Behind the column of our welding manipulator, a sheet steel tray holds the fixed end of a cable chain. Cables come down inside the tray, loop under its lower edge and rise into the chain. Carriage rollers run up and down in front. We want a guard that stops cables and chain from swinging into their path.

Take the tray's lower outer corner as datum, x toward the column, z up, y back from the tray's front face.

- Tray: M6 threads at x 48, z 12 and 32.
- Chain: x -55 to 0, from z 12 upward, its side at y 1.5.
- Cables, about 10 mm thick: at z 10 they cross at x 55 and x -35, between y 28 and 52.
- Rollers: their screw heads pass at y -53.

The only load is a cable leaning on the guard. Flux dust settles on everything. Yearly need: 30.

What is missing is a wall between the cables and the rollers, so the part is a flat plate on the tray's front face. It is laser cut from 3 mm S235 and zinc plated. A leaning cable asks for no more, and the plate still leaves 50 mm to the passing screw heads.

- **105 mm long, from x -40 to 65.** This spans both places where the cables cross its height, at x -35 and x 55. The part beyond the tray's corner also stands beside the chain, 1.5 mm from it.
- **48 mm high, from the tray's lower edge.** It covers the cables just before and just after they loop under the edge, and about the first 35 mm of the chain.
- **Two 6.6 mm holes, one above the other at x 48.** Two bolts keep the plate from turning, and leave the end beside the chain free of screw heads.

CAD program (FreeCAD, mm):

```python
"""Tray side guide. It keeps the chain's fixed end and the cables under it away from the passing carriage."""

import FreeCAD as App
import Part
from FreeCAD import Vector

CLEAR = {4: 4.5, 5: 5.5, 6: 6.6, 8: 9, 10: 11, 12: 13.5, 16: 17.5}
SIDE_GUIDE_X, SIDE_GUIDE_H, SIDE_GUIDE_T, SIDE_GUIDE_BOLTS = (-40, 65), 48, 3, [(48, 12), (48, 32)]  # from the tray's lower corner

x0, x1 = SIDE_GUIDE_X
guide = Part.makeBox(x1 - x0, SIDE_GUIDE_T, SIDE_GUIDE_H, Vector(x0, -SIDE_GUIDE_T, 0))
corners = [e for e in guide.Edges if abs(e.BoundBox.YLength - SIDE_GUIDE_T) < 0.01]
guide = guide.makeFillet(3, corners)

holes = [
    Part.makeCylinder(CLEAR[6] / 2, SIDE_GUIDE_T, Vector(x, -SIDE_GUIDE_T, z), Vector(0, 1, 0))
    for x, z in SIDE_GUIDE_BOLTS
]
guide = guide.cut(holes)

result = guide
Part.show(result)
```
